Please design the piece that holds two angular contact bearings in their housing at the driven end of a ball screw. It also holds a shaft seal and centres the plate that carries the motor.

Distances are from the housing's end face. The housing's bore is 47 mm, and the bearings' outer ring lies 5 mm inside it; its face runs from 41.4 to 47 mm diameter. A bearing pair may be up to 0.5 mm narrow. The housing has four M4 threads on a 57 mm circle. The motor's plate lies on the same face, is 12 mm thick and has a 68 mm H7 bore. The seal, 28 × 35 × 4 mm, runs on a ring that is smooth from 1.5 to 5.5 mm outside the bearing. A 32 mm lock nut turns with the screw, from 2 mm outside the face outward.

Peak thrust is 3,870 N either way. It sits in a dry, closed belt case. 600 a year.

Three diameters must share one axis here: the spigot in the housing, the rim in the motor's plate and the seal's seat. All three are turned in one chucking from C45 bar. Steel also lets the 6 mm flange bend only a third as far as aluminium would under the same clamping force. Blackening is enough in a dry case.

The spigot is 5.7 mm long for a 5 mm recess, so the flange stands 0.7 mm off the housing. A pair that is 0.5 mm narrow is still clamped, with 0.2 mm to spare. Its 41 mm mouth touches the outer ring only and leaves 1.5 mm of room for grease before the seal.

Spigot and rim are 0.05 mm under their bores, so they slip in yet still centre. The 33 mm bore clears the lock nut by 0.5 mm all round and leaves a 1 mm shoulder behind the seal. Outward thrust pulls 3,870 / 4 = 970 N on each M4 screw.

CAD program (build123d, mm):

```python
"""Bearing retainer. The flange's inner face lies on z = 0; the spigot below it clamps the outer rings, and the rim centres the motor's plate."""

import math
from build123d import *

CLEAR = {3: 3.4, 4: 4.5, 5: 5.5, 6: 6.6}
RETAINER_M = 4
LEAD_IN = 0.5
HOUSING_L = 40
THRUST_D = 47
THRUST_W = 14
THRUST_SHOULDER = 41
SPACER_L = 7
SEAL_D, SEAL_W, GREASE_ROOM, RUNNING_GAP = 35, 4, 1.5, 0.5  # sealing ring G 28 x 35 x 4
LOCK_NUT_D = 32
RETAINER_D = 68
RETAINER_T = 6
RETAINER_CIRCLE = 57
SPIGOT_PLAY = 0.05
RETAINER_NIP = 0.7  # gap under the flange: the spigot still clamps a pair that is 0.5 narrow
THRUST_Y = HOUSING_L - SPACER_L - THRUST_W  # where the two bearings' backs meet
SPIGOT_L = THRUST_Y - THRUST_W + RETAINER_NIP
UP = (0, 0, 1)
FAR = (0, 1, 0)
RIGHT = (1, 0, 0)
ON = (Align.CENTER, Align.CENTER, Align.MIN)
UNDER = (Align.CENTER, Align.CENTER, Align.MAX)


def on_circle(d, angles=(45, 135, 225, 315)):
    return [(d / 2 * math.cos(math.radians(a)), d / 2 * math.sin(math.radians(a))) for a in angles]


def facing(at, way):
    """The place at a point whose z axis runs along way."""
    return Plane(origin=at, x_dir=FAR if way[0] else RIGHT, z_dir=way).location


def bored(mouths, way, d, depth):
    with Locations(*[facing(at, way) for at in mouths]):
        Cylinder(d / 2, depth, align=ON, mode=Mode.SUBTRACT)


def seat(mouth, way, d, depth):
    """A fitting bore with its lead-in."""
    bored([mouth], way, d, depth)
    with Locations(facing(mouth, way)):
        Cone(d / 2 + LEAD_IN, d / 2, LEAD_IN, align=ON, mode=Mode.SUBTRACT)


def seal_seat(shoulder, way):
    """Behind a shoulder that bears on the outer ring only: room for grease, then the H8 seat of a sealing ring."""
    bored([shoulder], way, THRUST_SHOULDER, GREASE_ROOM)
    seat(Vector(shoulder) + Vector(way) * GREASE_ROOM, way, SEAL_D, SEAL_W)


with BuildPart() as retainer:
    Cylinder((RETAINER_D - SPIGOT_PLAY) / 2, RETAINER_T, align=ON)
    Cylinder((THRUST_D - SPIGOT_PLAY) / 2, SPIGOT_L, align=UNDER)
    rims = retainer.edges().filter_by(GeomType.CIRCLE).sort_by(Axis.Z)
    chamfer([rims[0], rims[-1]], LEAD_IN)
    Hole(LOCK_NUT_D / 2 + RUNNING_GAP)
    seal_seat((0, 0, -SPIGOT_L), UP)
    bored([(x, y, 0) for x, y in on_circle(RETAINER_CIRCLE)], UP, CLEAR[RETAINER_M], RETAINER_T)

result = retainer.part
```
